Design the plug for the wet end of a hollow hinge pin. It keeps 250 bar in and stops the pin from sliding inward through its eye.

From the pin's end face inward there is a counterbore 11 mm across and 2.15 mm deep, then an M10 x 1 thread down to 10.5 mm; the hole ends at 12 mm. A 1.5 mm O-ring of 8.5 mm bore is to seal in the counterbore. The end face is about 15.4 mm across. Around it lies the yoke's eye, bore 16 mm, flared to 16.8 at its mouth, with its face 0.15 mm behind the pin's. The yoke turns, the cap goes with the pin, and the two may rub.

Pressure over the 11 mm counterbore pushes the cap out with 2.4 kN. It must be tightened with a common spanner, and it is in sight. One per machine, 8,000 a year, wet outdoor use.

A stud with a flat head covers both jobs. The stud is M10 x 1 and 9 mm long, which stays clear of the thread's end at 10.5 mm. At its root is a neck of 8.6 mm, 2.15 mm long: it is both the thread's run-out and the seat of the O-ring, squeezed from 1.5 to 1.2 mm in the counterbore. The neck is also the weakest section: tightening to 15 N m puts about 7.5 kN, or 130 MPa, on it, three times the pressure's load.

The head bears on the pin's end face, so the 0.15 mm gap to the eye remains and the yoke turns freely. At 19.05 mm across flats it overlaps the flared eye by 1.1 mm all round. It is 3.5 mm thick, with its corners turned down to 20.5 mm and chamfered, since hands pass it.

I turn it from hexagon bar in free-cutting brass C360, so the spanner flats need no milling.

CAD program (FreeCAD, mm):

```python
"""Pivot cap."""

import math

import FreeCAD as App
import Part
from FreeCAD import Vector

CAP_D, CAP_T, HEX_AF = 20.5, 3.5, 19.05
STUD_M = 10
STUD_NECK = 8.6
NECK_L = 2.15
CAP_STUD = 9


def turned(*points):
    """A profile of (diameter, z), revolved about z."""
    profile = [Vector(d / 2, 0, z) for d, z in points]
    face = Part.Face(Part.makePolygon(profile + profile[:1]))
    return face.revolve(Vector(0, 0, 0), Vector(0, 0, 1), 360)


def hexagon(across, start, length):
    """A hexagon along z, with flats toward y."""
    radius = across / 2 / math.cos(math.radians(30))
    corners = [
        Vector(
            radius * math.cos(math.radians(60 * i)),
            radius * math.sin(math.radians(60 * i)),
            start,
        )
        for i in range(6)
    ]
    face = Part.Face(Part.makePolygon(corners + corners[:1]))
    return face.extrude(Vector(0, 0, length))


def stud(length):
    """An M10 x 1 stud down along -z, with a neck at its root that can hold an O-ring."""
    return turned(
        (0, 0),
        (STUD_NECK, 0),
        (STUD_NECK, -NECK_L),
        (STUD_M, -NECK_L),
        (STUD_M, -(length - 0.6)),
        (STUD_M - 1.2, -length),
        (0, -length),
    )


def cap_head():
    blank = turned(
        (0, 0), (CAP_D, 0), (CAP_D, CAP_T - 0.8), (CAP_D - 2, CAP_T), (0, CAP_T)
    )
    # Turn the seam to the middle of a flat, so that no rounded corner is split
    blank = blank.rotated(Vector(0, 0, 0), Vector(0, 0, 1), 30)
    return blank.common(hexagon(HEX_AF, 0, CAP_T))


result = cap_head().fuse(stud(CAP_STUD))
Part.show(result)
```
